- Presses a rubber grommet against a flat face, so that it grips and seals the cables at one end of a robot's twisting forearm joint.
- Grommet: Ø96, 12 mm thick, to be squeezed to 10. Its cable holes lie within 19 mm of the centre.
- Face behind it: three M5 threads on Ø80, at 0°, 120° and 240°.
- Seven cables and air hoses, the thickest 8 mm, are already joined up when the part is fitted, so it must go on from the side.
- One of the two places is reached only by hand through a small window.
- Dust and splashes; the cables twist by ±180° beyond the grommet.
- 400 a year, two in each robot.

A closed ring can't be threaded over finished cables, so I leave a 13 mm gap in it. The lines slip through one at a time, the thickest with 5 mm to spare. The gap lies at 180°, midway between two screws, so each of its ends reaches some 32 mm past the nearest screw and is held only by the plate's own stiffness. That sets the thickness. Rubber of 60 Shore A, squeezed from 12 to 10, pushes back with about 1 MPa, or 20 N on each mm of the land. That makes 20 x 32² / 2 = 10 200 N mm at the screw, where 14.5 mm of width is left beside the hole. In 3 mm plate that would be about 470 MPa, twice the yield of S235, and the ends would bend up and let the rubber go slack. So the plate is 5 mm thick, which brings the stress down to about 170 MPa.

The ring is 96 outside like the grommet and 56 inside. The 28 mm inner radius stays 9 mm clear of the outermost cable hole, so steel never touches a moving line. The land is 20 wide, with the 5.5 mm holes 2 mm outside its middle.

It is laser-cut from 5 mm S235. Being flat and symmetrical it can go on either way round, which helps when it is fitted by feel.

CAD program (CadQuery, mm):

```python
"""J4 grommet ring."""

import cadquery as cq

CLEAR = {3: 3.4, 4: 4.5, 5: 5.5, 6: 6.6, 8: 9, 10: 11, 12: 13.5, 16: 17.5}
GROMMET_RING_T = 5  # in 3 mm plate the rubber would bend the ends at the gap past yield
J4_TUBE_FLANGE = 96
J4_TUBE_PCD = 80
bore = 56
screw = 5

outline = (
    cq.Workplane("XY")
    .circle(J4_TUBE_FLANGE / 2)
    .circle(bore / 2)
    .extrude(GROMMET_RING_T)
)
gap = (
    cq.Workplane("XY")
    .center(-J4_TUBE_FLANGE / 2, 0)
    .rect(J4_TUBE_FLANGE, 13)
    .extrude(GROMMET_RING_T)
)
holes = (
    cq.Workplane("XY")
    .polarArray(J4_TUBE_PCD / 2, 0, 360, 3)
    .circle(CLEAR[screw] / 2)
    .extrude(GROMMET_RING_T)
)

result = outline.cut(gap).cut(holes)
```
